Each cutout has two bronze contact leaves that carry 50 A apiece into a swinging cam. They run warm, and over the years their own spring force can fade. Put a spring under each leaf that keeps pressing it against the cam, adding about 4 N for every millimetre the cam pushes it down.

Datum is a 3 mm rivet through the contact's upright foot, and the foot's front face. The leaf is 10 mm wide, with the rivet on its middle line. It leaves the foot 15° above square, with a 4 mm radius inside the bend. The cam presses on it 37.5 mm in front of the face, where the leaf's underside is 18.8 mm above the rivet. The same rivet is available to hold the spring. A copper terminal lies on the foot from 7 mm below the rivet downward, so stay above it.

The place is open to rain and frost. At two per cutout, we need 40,000 a year.

The spring follows the leaf closely: a short foot under the rivet, one bend, and an arm 10 mm wide that supports the leaf over its full width. It is stainless 301 strip, which keeps its temper at the leaf's warmth and does not rust. A compound die cuts the blank and a further stroke bends it.

Thickness sets the force. The arm is 38.8 mm long from the bend to the cam's line of pressure. At 0.8 mm thick, and held rigidly at the bend, it would give 3 × 185,000 × (10 × 0.8³/12)/38.8³ = 4.1 N per millimetre. But the bend and the foot above the rivet's head flex too. The straight arm adds 34.6³/3 = 13,800 mm³ to the give, the bend 10,400 and the foot 1,300, together 25,500. That would leave 185,000 × (10 × 0.8³/12)/25,500 = 3.1 N per millimetre, nearly a quarter too little. The strip is therefore 0.9 mm thick, and gives 185,000 × (10 × 0.9³/12)/25,500 = 4.4 N per millimetre. A 1 mm strip would give 6 N. The arm runs 2.2 mm past the pressing point, so its cut end does not carry the load.

The bend has 5.4 mm inside radius, six times the thickness, because spring-hard strip cracks in tight bends. Its outside is then 6.3 mm, larger than the contact's 4 mm, so it does not jam in that corner. The foot ends 6 mm below the rivet, 1 mm short of the terminal.

The program draws the spring free. An arm at the leaf's own 15° would only just touch the leaf where the cam holds it down, and press with no force. This one is bent to 19° above square and stands 2 mm higher at the cam's line, so the cam pushes it down against 2 × 4.4 = 8.8 N. That force turns the arm's end back by about 4°, so there it lies along the leaf. The bend sits 0.7 mm lower than one that follows the leaf, because an arm turned up from the leaf's own corner would bear on the leaf near the bend instead of under the cam.

CAD program (build123d, mm):

```python
"""Backup spring, drawn free, from the axis on which the cam swings.

X runs forward and Y up. The front face of the contact's foot is at X = -38.5, the rivet at Y = -32, Z = 0."""

from math import cos, radians, sin, tan
from build123d import *

INSERT_X = 163
INSERT_T = 8
INSERT_TOP = 77
STRIP_T = 1.5
SMALL_RIVET_HOLE = 3.2
HINGE = (213, 116)
WEB_X = INSERT_X + INSERT_T / 2 - HINGE[0]
WEB_T = 6
NOTCH_Y = INSERT_TOP - HINGE[1]
CAM_AT = (-4.5, 0)
CAM_R = 12.2
LEAF_ANGLE, LEAF_L, LEAF_IN, LEAF_OUT, BACKUP_T = 15, 42.5, 17, 27, 0.9  # the contact leaf, and this spring's thickness
BACKUP_ANGLE, BACKUP_LIFT = 19, 2  # the free arm's angle, and its height above the pressed leaf at the cam's line
HINGE_RIVETS = [(-32, side * (LEAF_IN + LEAF_OUT) / 2) for side in (-1, 1)]


def polar(r, angle, start=(0, 0)):
    return start[0] + r * cos(radians(angle)), start[1] + r * sin(radians(angle))


def strip(middle, thick, radius):
    """The section of a bent strip from its middle line and inside radius."""
    with BuildSketch() as sketch:
        with BuildLine():
            FilletPolyline(*middle, radius=radius + thick / 2)
        trace(line_width=thick)
    return sketch.sketch


def pierce(places, d, plane=Plane.XY):
    """Holes right through the piece in hand."""
    with BuildSketch(plane) as holes:
        with Locations(*places):
            Circle(d / 2)
    extrude(holes.sketch, amount=100, both=True, mode=Mode.SUBTRACT)


def leaf(depth, thick, radius, foot):
    """The section of a free spring whose foot lies so deep in front of the back of the contact's foot, and whose arm the cam will push down."""
    x, touch = WEB_X + WEB_T + depth + thick / 2, polar(CAM_R + depth + thick / 2 - BACKUP_LIFT, LEAF_ANGLE - 90, CAM_AT)
    knee = (x, touch[1] - (touch[0] - x) * tan(radians(BACKUP_ANGLE)))
    return strip([(x, foot), knee, polar(LEAF_L - depth, BACKUP_ANGLE, knee)], thick, radius)


with BuildPart() as spring:
    with BuildSketch():
        add(leaf(STRIP_T, BACKUP_T, 6 * BACKUP_T, NOTCH_Y + 1))
    extrude(amount=(LEAF_OUT - LEAF_IN) / 2, both=True)
    pierce([(HINGE_RIVETS[0][0], 0)], SMALL_RIVET_HOLE, Plane.YZ)

result = spring.part
```
